This is the long member between a robot's shoulder and elbow. It has to be light, since the shoulder motor lifts it on every cycle: aim for under 4.5 kg.

Both ends receive a machined aluminium end piece with a round spigot, Ø155.8 × 45 mm, and a Ø162 shoulder. The shoulders face each other 748 mm apart, and the outside should run flush with them. The joints are permanent, and two Ø5 pins cross each one, 22.5 mm from the shoulder, at −36° and −108° round the axis.

The shoulder end sees up to 1,500 N·m in bending. Electrical leads run inside, and so does a long screwdriver, which needs a clear bore of at least Ø146. A plastic cover with a Ø162.8 hole slides along the outside.

Indoor use, painted. We need 300 a year.

Flush shoulders fix the outside at Ø162 and the length at 748 mm, which leaves wall and material. A 6061-T6 tube with a 4 mm wall weighs about 3.9 kg and keeps a Ø154 bore for leads and screwdriver.

Drawn tube isn't round or accurate enough for a glue line of 0.1 mm. Both ends are therefore faced and bored on the mill to Ø156, 47 mm deep. That takes 1 mm a side from the raw bore, which removes its tolerance and ovality. The spigot is 45 mm long, so its shoulder meets the tube's end before the spigot can touch the bottom of the socket.

The bored end is the weakest section, with 3 mm of wall. Bending there gives 1.5 × 10⁶ / 58,500 = 26 MPa, so stiffness and handling set the wall, not strength.

Four Ø5 reamed holes take the cross pins. A 0.5 mm chamfer at each mouth leads the spigot in.

The part in build123d (millimetres):

```python
"""Upper tube. Both ends are faced, and bored out to 1 mm a side over the raw bore, which takes up the tube's tolerance and ovality."""

import math
from types import SimpleNamespace as Sizes
from typing import NamedTuple
from build123d import *

UPPER_ARM = 1000
PITCH = {3: 0.5, 4: 0.7, 5: 0.8, 6: 1, 8: 1.25, 10: 1.5, 12: 1.75, 16: 2}
LEAD = 0.5
BEARING_W = 7
WASHER_GAP = 0.9
BELL_T = 10
OUTPUT_RING_T = 5.5
READER_T = 5
AIR_GAP = 0.8
BOARD_T = 1.6
BOARD_GAP = 15
POST = 15
PLATE_T = 2
SHAFT_NOSE = 3
HEAVY = Sizes(name="Heavy", shaft_r=17.5, shaft_bore=13, bearing="6807", bearing_r=23.5, seal_r=21, tube_r=12, tube_bore=10, sleeve_wall=1.2, snap_t=1.5, ring_screw=12, motor_ring_screw=8,
              brake_r=46.5, brake_t=19, brake_screw_r=39, brake_screw=(4, 20), ring_r=24, post=4, post_r=51.5, board_r=70, board_flat=53, board_bore=13.5,
              wire=5.5, bus=3.5, motor_end=6.5,
              sockets=dict(motor=(-4, -56, 15, 0), branch_power=(40, -9, 14, -90), shaft_power=(-49, -20, 14, 90), wrist_power=(-56, 18.5, 11, 90), branch_bus=(43, 24.5, 1.5, 0),
                           shaft_bus=(-41, 44.5, 1.5, 0), brake=(22, 55, 2, 0), motor_encoder=(1, 59, 1.25, 0), output_encoder=(-21, 54, 1.25, 0), thermistor=(22, 44, 1.25, 0)))
LIGHT = Sizes(name="Light", shaft_r=12.5, shaft_bore=8.75, bearing="6805", bearing_r=18.5, seal_r=16, tube_r=8, tube_bore=6.25, sleeve_wall=1, snap_t=1.2, ring_screw=8, motor_ring_screw=6,
              brake_r=30, brake_t=15, brake_screw_r=25.5, brake_screw=(3, 16), ring_r=17, post=3, post_r=38.5, board_r=51, board_flat=39, board_bore=9.5,
              wire=2.9, bus=3.5, motor_end=11,
              sockets=dict(motor=(-3, -41.5, 5.08, 0), branch_power=(30.5, -11.5, 11, -90), shaft_power=(-35, -16, 11, 90), branch_bus=(30, 18.5, 1.5, 0),
                           shaft_bus=(-28, 15, 1.5, 90), brake=(16, 40, 2, 0), motor_encoder=(1, 44, 1.25, 0), output_encoder=(-15, 40, 1.25, 0), thermistor=(15, 30.5, 1.25, 0)))


def joint_size(**sizes):
    """One size of joint. z runs from the face of the link that the output is bolted to toward the cap, x toward the side branch."""
    j = Sizes(**sizes)
    j.skirt_r = j.r - j.wall
    j.gear_z = j.flange_t + j.gear_length
    j.seat_z = j.gear_z + j.case_flange
    j.web_z = j.seat_z + j.web
    j.wave_z = j.gear_z - 7 - j.wave_t
    j.nose_z = j.wave_z - SHAFT_NOSE
    j.washer_z = j.gear_z + 0.5
    j.bearing_z = j.washer_z + WASHER_GAP
    j.stack_z = j.washer_z + BEARING_W + 1.5 + j.winding
    j.bell_z = j.stack_z + j.stack + j.winding + 1.5
    j.brake_z = j.bell_z + BELL_T
    j.fixed_z = j.brake_z - BEARING_W
    j.encoder_z = j.brake_z + j.kit.brake_t
    j.board_z = j.encoder_z + BOARD_GAP
    j.plate_z = j.board_z + BOARD_T + POST
    j.ring_z = j.plate_z - READER_T - AIR_GAP - OUTPUT_RING_T
    j.shaft_end = j.plate_z + PLATE_T - 0.7
    j.notch = math.ceil(3 * j.lead + 1)
    j.motor_pin = j.dowel[0], 4 * j.dowel[0]
    j.branch = Plane((j.branch_x, 0, j.branch_z), x_dir=(0, 0, 1), z_dir=(1, 0, 0))
    return j


LARGE = joint_size(name="Large", kit=HEAVY, r=106, wall=7, length=253, branch_z=143, branch_x=125, branch_t=16, blend=14, inner_blend=10, rim_r=94, web=12,
                   mouth_r=80, coupling_r=89, coupling=(8, 20, 10), dowel=(6, 16), flange_t=18, spigot_r=28, hub_r=42, hub=(12, 45, 8),
                   gear_r=95, gear_body=79, gear_pitch=63.5, gear_length=90, gear_flange=16, wave_t=22, mount_r=87, mount=(8, 30, 16),
                   case_r=67.5, case_flange=8, stator_r=57.5, rotor_r=36.5, rotor_bore=23, stack=50, winding=8, bell_screw=(4, 16),
                   cap_screw_r=99.5, cap_screw=(4, 30, 6), ratio=160, torque=(7.5, 18), peak=1500, speed=120,
                   race_r=77, roller_r=94.5, roller_w=25, shrink=0.045, lead=5.5, brake="Heavy", mark=225, through=HEAVY, from_link=True)
MEDIUM = joint_size(name="Medium", kit=HEAVY, r=82, wall=6, length=185, branch_z=104, branch_x=93, branch_t=12, blend=10, inner_blend=2.2, rim_r=72.5, web=10,
                    mouth_r=58, coupling_r=67, coupling=(6, 16, 10), dowel=(5, 12), flange_t=14, spigot_r=24, hub_r=34, hub=(10, 35, 8),
                    gear_r=73, gear_body=62, gear_pitch=51, gear_length=64, gear_flange=14, wave_t=16, mount_r=67, mount=(6, 25, 12),
                    case_r=56, case_flange=6, stator_r=47, rotor_r=29, rotor_bore=21, stack=26, winding=6, bell_screw=(4, 16),
                    cap_screw_r=76.5, cap_screw=(3, 25, 4), ratio=120, torque=(4, 9), peak=800, speed=120,
                    race_r=54, roller_r=66, roller_w=20, shrink=0.04, lead=3.6, brake="Medium", mark=180, through=LIGHT, from_link=False)
UPPER_R = 81
TUBE_WALL = 4
TUBE_RIM = 4
LAP = 45
UPPER_SOCKET = 78
SOCKET_DEPTH = LAP + 2
TUBE_PIN = (5, 12)
UPPER_PINS = (-108, -36)
FOOT_NECK = 30
UPPER_TUBE = UPPER_ARM - LARGE.branch_x - MEDIUM.branch_x - FOOT_NECK - TUBE_RIM


def polar(r, angle):
    return r * math.cos(math.radians(angle)), r * math.sin(math.radians(angle))


def radial(r, angle, z):
    return Plane((*polar(r, angle), z), x_dir=(0, 0, 1), z_dir=(*polar(1, angle), 0))


def corners(points):
    """A closed outline as (u, v, centre of the arc that ends there). A third number is a chamfer, or a radius if it is negative."""
    out = []
    for k, p in enumerate(points):
        here = Vector(*p[:2])
        a, b = ((Vector(*points[i % len(points)][:2]) - here).normalized() for i in (k - 1, k + 1))
        size, half = p[2] if len(p) > 2 else 0, math.radians(a.get_angle(b)) / 2
        back = size if size >= 0 else -size / math.tan(half)
        centre = tuple(here + (a + b).normalized() * (-size / math.sin(half)))[:2] if size < 0 else None
        out += [(*tuple(here + a * back)[:2], None), (*tuple(here + b * back)[:2], centre)] if size else [(*p[:2], None)]
    return out


def sketch(points, plane=Plane.XZ):
    """The face inside an outline; on XZ it is the half section (r, z) of a round piece."""
    path = corners(points)
    with BuildSketch(plane) as drawn:
        with BuildLine():
            for a, b in zip(path, path[1:] + path[:1]):
                start, end = Vector(*a[:2]), Vector(*b[:2])
                if b[2]:
                    centre = Vector(*b[2])
                    ThreePointArc(start, centre + ((start + end) / 2 - centre).normalized() * (start - centre).length, end)
                elif (end - start).length > 1e-6:
                    Line(start, end)
        make_face()
    return drawn.sketch


class Holes(NamedTuple):
    """Like holes in one face. kind: drill, tap, ream or flat (bottomed); head: a counterbore (diameter, depth); sink: a countersink."""
    kind: str
    face: Plane
    spots: list
    d: float
    depth: float
    head: tuple = ()
    fine: float = 0
    sink: float = 0

    @property
    def pitch(self):
        return self.fine or PITCH[self.d]

    @property
    def core(self):
        return round((self.d - self.pitch) * 20) / 20 if self.kind == "tap" else self.d - 0.2 if self.kind == "ream" else self.d

    @property
    def core_depth(self):
        return self.depth + (2 * self.pitch if self.kind == "tap" else 1 if self.kind == "ream" else 0)

    @property
    def tip(self):
        return self.core_depth + (0 if self.kind == "flat" else 0.3 * self.core)


def drilled(*sets):
    """The metal that these holes take away."""
    out = []
    for h in sets:
        mouth = [(h.head[0] / 2, 0), (h.head[0] / 2, -h.head[1]), (h.d / 2, -h.head[1])] if h.head else [(h.sink / 2, 0), (h.d / 2, (h.d - h.sink) / 2)] if h.sink else [(h.d / 2, 0)]
        floor = [(h.core / 2, -h.depth), (h.core / 2, -h.core_depth)] if h.core < h.d else []
        with BuildPart() as hole:
            revolve(sketch([(0, 0), *mouth, (h.d / 2, -h.depth), *floor, (0, -h.tip)]), Axis.Z)
        out += [h.face.location * Pos(x, y) * hole.part.solid() for x, y in h.spots]
    return out


def turned(section, *holes):
    with BuildPart() as piece:
        revolve(sketch(section), Axis.Z)
        for h in holes:
            add(drilled(h), mode=Mode.SUBTRACT)
    return piece.part


def pin_faces(r, angles, z):
    return [radial(r, angle, z) for angle in angles]


def pin_holes(faces, wall):
    return [Holes("ream", face, [(0, 0)], TUBE_PIN[0], wall + 0.5) for face in faces]


def upper_pins(r):
    return [face for z in (LAP / 2, UPPER_TUBE - LAP / 2) for face in pin_faces(r, UPPER_PINS, z)]


def upper_tube_holes():
    return pin_holes(upper_pins(UPPER_R), TUBE_WALL)


bore, far = UPPER_R - TUBE_WALL, UPPER_TUBE - SOCKET_DEPTH

result = turned([(UPPER_SOCKET, 0, LEAD), (UPPER_R, 0), (UPPER_R, UPPER_TUBE), (UPPER_SOCKET, UPPER_TUBE, LEAD), (UPPER_SOCKET, far), (bore, far), (bore, SOCKET_DEPTH), (UPPER_SOCKET, SOCKET_DEPTH)],
              *upper_tube_holes())
```
